Three lever ends, each 4 mm round and 4 mm thick, are moved together by this rod when a gripper's piston travels 4 mm; 500 rods are made a year. With the lever ends' level at closed jaws as the datum, the rod runs in a 12 mm bore that reaches 8.4 mm up, through an O-ring of 12 x 1.5 mm at 5.5 to 7.4 mm, and it ends in the piston's seat, 11.97 mm wide, with its floor 13.4 mm up, where an M4 screw and a 4 x 1.5 mm O-ring join the two. The levers' centres come to 4.5 mm from the axis at mid-stroke, one of them alone may carry 362 N, and the rod is put in from above, lower end first, through the seal.

One groove for all three lever ends keeps the jaws in step. It is 4.04 mm wide, so each end has 0.04 mm of play.

At mid-stroke the lever ends reach to 2.5 mm from the axis, so the neck is 4.7 mm thick and clears them by 0.15 mm. With one lever loaded, the neck sees 362/17.3 = 21 MPa of pull and 362 × 4.74/10.2 = 168 MPa of bending. Its corners have 0.5 mm radii.

The rod is turned from 16MnCr5 and case hardened, because the round lever ends press on a narrow line. Journal and groove are then ground. The collar below the groove is 10.94 mm, thinner than the 11.94 mm journal, so it passes bore and seal freely. A 20 degree cone then opens the seal. A 7 mm hexagon at the lower end holds the rod while the piston screw is tightened.

The part in build123d (millimetres):

```python
"""Piston rod. z = 0 is the middle of the groove"""

import math
from build123d import *

PITCH = {2: 0.4, 3: 0.5, 4: 0.7, 5: 0.8}
TAP_DRILL = {2: 1.6, 3: 2.5, 4: 3.3, 5: 4.2}
EDGE = 0.3  # chamfer on outer edges and lead-ins
MOUTH = 0.2  # chamfer on small holes
RUN = 0.06  # play in hard anodised guides, of which the coat takes 0.025
FACE_Z = 16  # the working face, above the jaws' tips
GUIDE_H = 17
SPLIT_Z = FACE_Z + GUIDE_H
STROKE = 4
PIVOT_Z = 30
KNUCKLE_D = 4
KNUCKLE_GAP = KNUCKLE_D + 0.04  # the groove is ground; the quench adds only 0.004 to a lever's finish-milled round end
GLAND_W = 1.9
FACE_GLAND_DEPTH = 1.15
SEAL_STEP, SEAL_ANGLE = 0.5, 20
SEAL_LEAD = SEAL_STEP / math.tan(math.radians(SEAL_ANGLE))
ROD_BORE = 12
GLAND_HUB_H = 7.4
SKIRT_H = 2.9
ROD_SEAT_DEPTH = 1
PISTON_Z = SPLIT_Z + GLAND_HUB_H + STROKE - SKIRT_H
PISTON_THREAD = 4
GROOVE_Z = PIVOT_Z + STROKE / 2
ROD_D, ROD_NECK_D, ROD_ROOT_R = ROD_BORE - RUN, 4.7, 0.5
COLLAR_D, COLLAR_DROP = ROD_D - 2 * SEAL_STEP, 4
ROD_KEY, ROD_KEY_H = 7, 2  # a socket holds the hexagon while the piston screw is tightened
ROD_L = PISTON_Z + SKIRT_H + ROD_SEAT_DEPTH - GROOVE_Z
JOINT_GLAND_D, ROD_THREAD_DEPTH = PISTON_THREAD + 2 * GLAND_W, 7.8  # a ring round the screw seals; the metal round it bears


def pilot_depth(thread, depth):
    """How deep the tap drill goes for a blind thread."""
    return depth + 2 * PITCH[thread]


def hole(*steps, mouth=0, point=True):
    """Cutter for a hole that runs down from z = 0: (diameter, depth) steps, a chamfered mouth and a drill's point."""
    outline, top = [(0, 0), (steps[0][0] / 2 + mouth, 0)], mouth
    for d, depth in steps:
        outline += [(d / 2, -top), (d / 2, -depth)]
        top = depth
    outline.append((0, -top - point * steps[-1][0] / 2 / math.tan(math.radians(70))))
    with BuildPart(mode=Mode.PRIVATE) as cutter:
        with BuildSketch(Plane.XZ):
            Polygon(*dict.fromkeys(outline), align=None)
        revolve(axis=Axis.Z)
    return cutter.part


def tapped(thread, depth):
    """Cutter for a blind thread."""
    return hole((thread, depth), (TAP_DRILL[thread], pilot_depth(thread, depth)), mouth=MOUTH)


def sink(cutter, places, out=(0, 0, 1)):
    """Takes a cutter out of the piece at each place on a face that looks along out."""
    with Locations(*[Plane(origin=place, z_dir=out) for place in places]):
        add(cutter, mode=Mode.SUBTRACT)


def nearest(sketch, *points):
    """A sketch's corners at these points."""
    return [sketch.vertices().sort_by_distance((*p, 0))[0] for p in points]


def key_outline():
    with BuildSketch(mode=Mode.PRIVATE) as outline:
        RegularPolygon(ROD_KEY / 2, 6, major_radius=False)
    return outline.sketch


journal, collar, neck, gap = ROD_D / 2, COLLAR_D / 2, ROD_NECK_D / 2, KNUCKLE_GAP / 2
with BuildPart() as rod:
    with BuildSketch(Plane.XZ) as section:
        Polygon((0, -COLLAR_DROP), (collar, -COLLAR_DROP), (collar, -gap), (neck, -gap), (neck, gap), (collar, gap),
                (journal, gap + SEAL_LEAD), (journal, ROD_L), (0, ROD_L), align=None)
        chamfer(nearest(section, (collar, -COLLAR_DROP), (journal, ROD_L)), EDGE)
        fillet(nearest(section, (neck, -gap), (neck, gap)), ROD_ROOT_R)
    revolve(axis=Axis.Z)
    extrude(Pos(0, 0, -COLLAR_DROP) * key_outline(), ROD_KEY_H, dir=(0, 0, -1))
    sink(hole((JOINT_GLAND_D, FACE_GLAND_DEPTH), point=False), [(0, 0, ROD_L)])
    sink(tapped(PISTON_THREAD, ROD_THREAD_DEPTH - FACE_GLAND_DEPTH), [(0, 0, ROD_L - FACE_GLAND_DEPTH)])

result = rod.part
```
